A substation's 35 kV disconnector must never open under load. A hand-slid bar on the operating panel makes the operator open the breaker first, and then keeps it open. 300 a year.

- Datum: the breaker shaft's axis, x toward the disconnector, z up. Disconnector shaft: x 600, z 14.3.
- Each shaft has a disc 160 across and 8 thick, 1 mm off the panel, with a notch 12 deep and 22 high. The notches face each other only with the breaker open and the disconnector shut.
- Guides: two headed 12 mm pins, shoulders 10 long, at x 260 and 450, z 14.3.
- Travel: 12 mm, by a knob with an M8 stud.
- Up to x 200, the breaker's mechanism leaves 17 mm of depth.
- A proximity switch, range 4 mm, faces the breaker at x 407, z −54 to −14. It must sense the bar out of the breaker's disc, but not in its notch. Its signal, not the bar, holds off the closing springs.
- Someone may pull 400 N on the disconnector's 450 mm handle.

The bar must always sit in one disc or the other. The rims are 440 mm apart, so I make it 450 long: 11 mm lies in one notch while the other end stands 1 mm clear.

It is laser-cut from 8 mm S355 and zinc-plated. It lies in the discs' own plane and fits under the pins' heads. Both tips are 20 high for the 22 mm notches, and the breaker's tip sits 14.3 lower, as its shaft does. Two slots, 12.2 wide and 12 between centres, guide the bar and end its travel.

A tab hangs 2 mm from the switch, and is 14 mm away once the bar is in the breaker's disc. The knob's thread is at x 350, clear of the mechanism.

A pull on the handle puts 400 × 450 / 74.5 = 2.4 kN on the tip. At the nearer pin the bar is 36 high less its slot, and sees 2,400 × 75.5 / 1,660 = 109 MPa.

The model, in FreeCAD:

```python
"""Breaker blocking bar."""

import FreeCAD as App
import Part
from FreeCAD import Vector

BACK = Vector(0, 1, 0)


def row(count, pitch, middle=0):
    return [middle + (k - (count - 1) / 2) * pitch for k in range(count)]


BENCH_Z = 1040
BENCH_RAIL = (100, 60, 8)
SHAFT_D = 30
BREAKER_SHAFT_D = 50
BLOCK = {SHAFT_D: (42.9, 94, 48, 82, 31), BREAKER_SHAFT_D: (57.2, 130, 60, 116, 36)}
SHAFT_Z, BREAKER_Z = (BENCH_Z - BENCH_RAIL[0] - BLOCK[d][0] for d in (SHAFT_D, BREAKER_SHAFT_D))
BREAKER_X = 1600
ISOLATOR_X = 2200
PEG_D = 12
DISC_R = 80
NOTCH, BLOCKER_TIP, BLOCKER_PLAY = 12, 20, 1
BLOCKER_T = 8
BLOCKER_RISE = 108
BLOCKER_KNOB_X = 1950
INTERLOCK_SWITCH_AT = (2015, SHAFT_Z - 48)
BLOCKER_GUIDES = {"breaker interlock": [(x, SHAFT_Z) for x in (1860, 2050)], "earthing interlock": [(x, SHAFT_Z + BLOCKER_RISE) for x in (860, 2240)]}


def outline(points):
    """A face in the XZ plane through points (x, z)."""
    corners = [Vector(x, 0, z) for x, z in points]
    return Part.Face(Part.makePolygon(corners + corners[:1]))


def slot(length, width, point, depth):
    """A slot along x, length between centres."""
    a, r = length / 2, width / 2
    edges = [
        Part.LineSegment(Vector(-a, 0, -r), Vector(a, 0, -r)),
        Part.Arc(Vector(a, 0, -r), Vector(a + r, 0, 0), Vector(a, 0, r)),
        Part.LineSegment(Vector(a, 0, r), Vector(-a, 0, r)),
        Part.Arc(Vector(-a, 0, r), Vector(-a - r, 0, 0), Vector(-a, 0, -r)),
    ]
    face = Part.Face(Part.Wire([e.toShape() for e in edges]))
    return face.extrude(BACK * depth).translated(point)


def blocking_bar(name, points):
    """It lies in the notch of one disc until the other disc's notch lets it out; the origin is its knob."""
    height = BLOCKER_GUIDES[name][0][1] - SHAFT_Z
    bar = outline([(x - BLOCKER_KNOB_X, z - height) for x, z in points]).extrude(BACK * BLOCKER_T)
    cuts = [slot(NOTCH, PEG_D + 0.2, Vector(x + NOTCH / 2 - BLOCKER_KNOB_X, 0, 0), BLOCKER_T) for x, _ in BLOCKER_GUIDES[name]]
    cuts.append(Part.makeCylinder(8 / 2, BLOCKER_T, Vector(0, 0, 0), BACK))
    return bar.cut(cuts)


left, right, tip = BREAKER_X + DISC_R + BLOCKER_PLAY, ISOLATOR_X - DISC_R + NOTCH - BLOCKER_PLAY, BLOCKER_TIP / 2
under, over = row(2, BLOCKER_TIP, BREAKER_Z - SHAFT_Z)
tab = INTERLOCK_SWITCH_AT[0] - 10  # stands 2 from the switch

result = blocking_bar("breaker interlock", [(left, over), (left + 25, over), (left + 60, 18), (right - 35, 18), (right - 25, tip), (right, tip),
                                          (right, -tip), (right - 25, -tip), (right - 35, -18), (tab, -18), (tab, -62), (tab - 20, -62),
                                          (tab - 20, under), (left, under)])
Part.show(result)
```
